The core gathers the field of a sensing coil and sends it out of one side only, through a plastic wall. The datum is its front face, which rests on that wall.
- Frequency about 205 kHz; the farther the field reaches, the better.
- Surroundings: ribs leave 23.8 mm at the front. A circuit board begins 9 mm behind the face.
- Coil on its bobbin: 18.7 mm outside, 11.17 mm inside at the narrowest, 5.1 mm high, open to the front. Its two wire ends leave to the rear.
- A 4.8 mm peg, 3 mm long, is glued into its centre from behind to carry the board.
- Resin must flow past and through it while it is pressed home.
- No service load; -25 to +70 °C.
- 50,000 a year.

MnZn ferrite suits 205 kHz, and pressing and sintering gives this shape directly if nothing is undercut. Every recess therefore runs along the pressing axis, and only the open face is ground.

Fired sizes stray by 2%, which sets the clearances. The core is 23 mm across, so at most 23.46 mm between ribs of 23.8 mm. The groove is 19.5 mm, at least 19.11 mm round the 18.7 mm bobbin. The boss is 10.5 mm, at most 10.71 mm inside 11.17 mm.

The core is 8 mm high, which leaves 1 mm to the board. With a groove 5.5 mm deep, a 2.5 mm back closes the field's path behind the coil. A 5 mm bore takes the peg. Two opposed slots, 3.5 mm wide, run the full height from the groove out through the rim, for the wire ends and the resin. A 0.4 mm chamfer at the front leads the core in between the ribs.

The part in OpenSCAD (millimetres):

```openscad
// Pot core. The origin is the centre of its back; the open front face, the datum, lies at z = CORE_H.

$fn = 96;

EDGE = 0.2;
LEAD_IN = 0.4;
CORE_D = 23;
CORE_H = 8;
CORE_BORE = 5;
GROOVE_D = 19.5;
BOSS_D = 10.5;
GROOVE_H = 5.5;
LEAD_SLOT_W = 3.5;
LEAD_SLOT_FROM = 6.9;
eps = 0.01;

// A slot along x, its ends shaped by the child.
module slot() {
    hull()
        for (x = [LEAD_SLOT_FROM + LEAD_SLOT_W / 2,
                  LEAD_SLOT_FROM + CORE_D - LEAD_SLOT_W / 2])
            translate([x, 0, 0])
                children();
}

// The core's two opposed slots, for the coil's ends and the resin.
module lead_slots() {
    for (a = [0, 180])
        rotate([0, 0, a]) {
            slot()
                translate([0, 0, -eps])
                    cylinder(d = LEAD_SLOT_W, h = CORE_H + 2 * eps);
            // chamfer at the bottom
            slot()
                translate([0, 0, -eps])
                    cylinder(r1 = LEAD_SLOT_W / 2 + EDGE + eps,
                             r2 = LEAD_SLOT_W / 2, h = EDGE + eps);
        }
}

module core() {
    difference() {
        rotate_extrude()
            polygon([
                [CORE_BORE / 2 + EDGE, 0],
                [CORE_D / 2 - EDGE, 0],
                [CORE_D / 2, EDGE],
                [CORE_D / 2, CORE_H - LEAD_IN],
                [CORE_D / 2 - LEAD_IN, CORE_H],
                [GROOVE_D / 2, CORE_H],
                [GROOVE_D / 2, CORE_H - GROOVE_H],
                [BOSS_D / 2, CORE_H - GROOVE_H],
                [BOSS_D / 2, CORE_H],
                [CORE_BORE / 2, CORE_H],
                [CORE_BORE / 2, EDGE]
            ]);
        lead_slots();
    }
}

core();
```
